- Closes the underside of a palm-sized motor module and holds its circuit board up against the housing.
- Datum: centre of the housing's underside, z up. Nothing may project below z 0, where the module stands on a beam.
- Housing: 40 mm square outside, lower edge rounded 0.5 mm; opening 37.6 mm square, with a round post of 3.9 mm radius at each corner (±16, ±16); screw pilots for 1.7 mm screws at (±9.2, ±15.9), starting at z 2.7.
- Board: 1 mm thick, underside at z 1.7, edge at y -18.6, and at x 17.5 beside the port.
- USB-C shell on side -y: 8.94 x 3.26 mm, centre z 4.8. The wall below it is open, 9.14 mm wide.
- Four-pin port on side +x: underside z 2.7. The wall below it is open, 10.2 mm wide.
- Load: plugs pushed and pulled by hand, about 20 N.
- Needed: 100 a year.

The cover has to clamp the board and also fill the two gaps that the sockets leave in the housing wall. One resin print does both, made with its spacers and tabs upward.

The plate is 1 mm thick and follows the opening and its corner posts with 0.1 mm of play. Four spacers, 4.2 mm across, rise to z 1.7 under the board. The screws pass through them, so the clamping force goes straight through spacer, board and housing and doesn't bend the plate. The countersinks set the heads 0.4 mm deep, clear of the beam below.

The tab under the USB-C socket is 8.94 mm wide. Its top is hollowed to follow the round shell, 0.1 mm away. The port's tab is 10 mm wide and ends at z 2.6, also 0.1 mm short. Both tabs take the housing's rounded lower edge, so the sides run through.

The model, in CadQuery:

```python
"""Bottom cover."""

import cadquery as cq

GRID = 8
PLAY = 0.1  # a side, where a printed piece locates another
BASE_W, BASE_H, BASE_R, BASE_EDGE = 40, 8, 4, 0.5
BASE_PINS = 4 * GRID
WALL = 1.2
POST_R = 3.9  # the housing's corner posts
COVER_T = 1
COVER_SCREWS = (18.4, 31.8)  # spacing in x and y
SCREW_BOSS_D = 4.2
USB_TAB_H = 3.6
PT_CLEAR = 1.9
PT_HEAD_D = 3
COVER_SCREW_SINK = 0.4
PORT_W = 10
USB_W = 8.94
USB_H = 3.26
USB_AXIS = 2.1
BOARD_Z = 1.7
BOARD_T = 1
BOARD_GAP = 0.2
BOARD_TOP = BOARD_Z + BOARD_T
BOARD_PORT_EDGE = 17.5


def bay(gap, height):
    """The room in the base, less a gap all round."""
    post = POST_R + gap
    side = BASE_W - 2 * (WALL + gap)
    pitch = BASE_PINS + 2 * post
    posts = (
        cq.Workplane("XY")
        .rarray(pitch, pitch, 2, 2)
        .rect(4 * post, 4 * post)
        .extrude(height)
        .edges("|Z")
        .fillet(post)
    )
    return cq.Workplane("XY").rect(side, side).extrude(height).cut(posts)


def base_slab():
    return (
        cq.Workplane("XY")
        .rect(BASE_W, BASE_W)
        .extrude(BASE_H)
        .edges("|Z")
        .fillet(BASE_R)
        .faces("|Z")
        .edges()
        .fillet(BASE_EDGE)
    )


def usb_opening(depth):
    return (
        cq.Workplane("XZ", origin=(0, -BASE_W / 2, BOARD_TOP + USB_AXIS))
        .slot2D(USB_W + 2 * PLAY, USB_H + 2 * PLAY)
        .extrude(-depth)
    )


# spacers under the board
spacers = cq.Workplane("XY").rarray(*COVER_SCREWS, 2, 2).circle(SCREW_BOSS_D / 2).extrude(BOARD_Z)

usb_side = cq.Workplane("XY", origin=(0, -BASE_W / 2, 0))
usb_tab = usb_side.box(USB_W, WALL, USB_TAB_H, centered=(True, False, False))
usb_foot = usb_side.box(USB_W, 2 * WALL, COVER_T, centered=(True, False, False))

port_edge = BOARD_PORT_EDGE + BOARD_GAP
port_tab = cq.Workplane("XY", origin=(port_edge, 0, 0)).box(
    BASE_W / 2 - port_edge, PORT_W, BOARD_TOP - PLAY, centered=(False, True, False)
)

cover = (
    bay(PLAY, COVER_T)
    .union(spacers)
    .union(usb_tab)
    .union(usb_foot)
    .union(port_tab)
    .cut(usb_opening(2 * WALL))
    .intersect(base_slab())
    .faces("<Z")
    .workplane(origin=(0, 0, 0))
    .rarray(*COVER_SCREWS, 2, 2)
    .cskHole(PT_CLEAR, PT_HEAD_D + 2 * COVER_SCREW_SINK, 90)
)

result = cover
```
